- Closes the lower end of a drone's landing leg and is the only thing that touches the ground.
- Fits a sawn aluminium tube, 6.5 mm outside and 4.5 mm inside, standing upright. Datum: the tube's end face.
- It should not stand out past the tube's side, where grass would catch it.
- Load: 49 N upward when four legs share a 10 g landing; 196 N if one leg takes it all.
- Lands on concrete, gravel and wet grass, and is stored outdoors in sunlight.
- 1,200 a year, four to an aircraft.

The foot has to cushion, grip and keep water out of the tube, so it is solid EPDM, which stands sunlight and rain. At 1,200 a year a small two-part mould pays.

A 4.25 mm stem goes 6 mm into the 4.5 mm bore and leaves at least 0.125 mm all round for adhesive. Below it, a 5 mm high body matches the tube's 6.5 mm. The shoulder between them meets the tube's end face, so landing loads press on the rubber and don't shear the bond: 49 N / 17.3 mm² = 2.8 MPa. A landing on one leg gives 11 MPa there, which needs a test.

The mould parts at that shoulder. Body and stem each taper by 0.1 mm in radius away from it, so both halves release. The ground edge has a 2.5 mm radius, so it slides over stones.

The model, in build123d:

```python
"""Foot, stem up. z = 0 is the ground; the tube's end face is at z = FOOT."""

import math
from build123d import *

LEG_D = 6.5
LEG_WALL = 1
TUBE_PLAY = 0.25
LEG_STEM_D = LEG_D - 2 * LEG_WALL - TUBE_PLAY
FOOT, FOOT_STEM = 5, 6


def outline(corners, plane=Plane.XY):
    """A sketch through corners (u, v) or (u, v, radius)."""
    points, turns = [Vector(c[:2]) for c in corners], []
    for before, point, after, corner in zip(points[-1:] + points, points, points[1:] + points[:1], corners):
        back, on = (before - point).normalized(), (after - point).normalized()
        half, radius = math.radians(back.get_angle(on)) / 2, corner[2] if len(corner) == 3 else 0
        reach, rise = radius / math.tan(half), radius / math.sin(half) - radius
        turns.append([point + back * reach, point + (back + on).normalized() * rise, point + on * reach] if radius else [point])
    with BuildSketch(plane) as sketch:
        with BuildLine():
            for turn, following in zip(turns, turns[1:] + turns[:1]):
                if len(turn) == 3:
                    ThreePointArc(*turn)
                Line(turn[-1], following[0])
        make_face()
    return sketch.sketch


def turned(profile, mode=Mode.ADD):
    """Revolves (radius, z) corners about z."""
    revolve(outline(profile, Plane.XZ), Axis.Z, mode=mode)


with BuildPart() as foot:
    turned([(0, 0), (LEG_D / 2 - 0.1, 0, 2.5), (LEG_D / 2, FOOT), (LEG_STEM_D / 2, FOOT), (LEG_STEM_D / 2 - 0.1, FOOT + FOOT_STEM, 0.5), (0, FOOT + FOOT_STEM)])

result = foot.part
```
